Two million of these a year hold battery terminals down on their rubber seals, each against 240 N of gas force upwards, while a 300 N push on the terminal goes into the lid beside it. Heights count from the floor of a seat in the aluminium lid, 26.6 mm across and 0.5 mm deep, to which the part must be fixed for good; the terminal has a flange 19.6 mm across whose top is at 2.8 mm, and above it a neck of 16 mm. Plastic moulded round both, 24.8 mm across and 5.2 mm high, must keep at least 0.7 mm between the two metals, cover all but the part's foot, and not turn on it.

The shape is a flanged cup with a hole in its floor, turned upside down over the terminal. It is drawn and pierced from 0.8 mm aluminium 3003, which welds well to the lid.

The foot is 26.5 mm across, drops into the seat and is laser-welded there. The cup is 22.8 mm across and 4.4 mm high, and its lip has a 17.6 mm hole. This leaves 0.8 mm for plastic beside the flange, above it and round the neck. The lip overlaps the flange by up to 1 mm.

At 240 N the lip's root carries 3.6 N/mm on a 1.3 mm lever, so it bends at 6 × 3.6 × 1.3 / 0.8² = 44 MPa, against a yield of about 145 MPa. Eight round notches in the lip fill with plastic and stop it turning.

The downward push is less sure. As the lid flexes it bends the ring too, which may start to yield near 260 N; a push test must show.

The model, in OpenSCAD:

```openscad
// Top ring. Its foot is welded into the lid; its lip holds the post's flange down on the seal.

$fn = 192;

ring_t = 0.8;
ring_foot_d = 26.5;
ring_d = 22.8;
ring_hole = 17.6;
ring_h = 4.4;
ring_r = 0.3;
key_d = 1.8;
keys = 8;
eps = 0.01;

inner = ring_d / 2 - ring_t;
outer = ring_d / 2;
under = ring_h - ring_t;

function arc(centre, r, from, to, steps = 24) =
    [for (i = [0 : steps])
        let (a = from + (to - from) * i / steps)
        centre + r * [cos(a), sin(a)]];

module section() {
    // Each bend has one centre for its inside and outside radius.
    foot_bend = [outer + ring_r, ring_t + ring_r];
    lip_bend = [inner - ring_r, under - ring_r];

    polygon(concat(
        arc(foot_bend, ring_r + ring_t, 180, 270),
        [[ring_foot_d / 2, 0], [ring_foot_d / 2, ring_t]],
        arc(foot_bend, ring_r, 270, 180),
        arc(lip_bend, ring_r + ring_t, 0, 90),
        [[ring_hole / 2, ring_h], [ring_hole / 2, under]],
        arc(lip_bend, ring_r, 90, 0)
    ));
}

difference() {
    rotate_extrude() section();
    for (i = [0 : keys - 1])
        rotate([0, 0, i * 360 / keys])
            translate([ring_hole / 2, 0, -eps])
                cylinder(d = key_d, h = ring_h + 2 * eps);
}
```
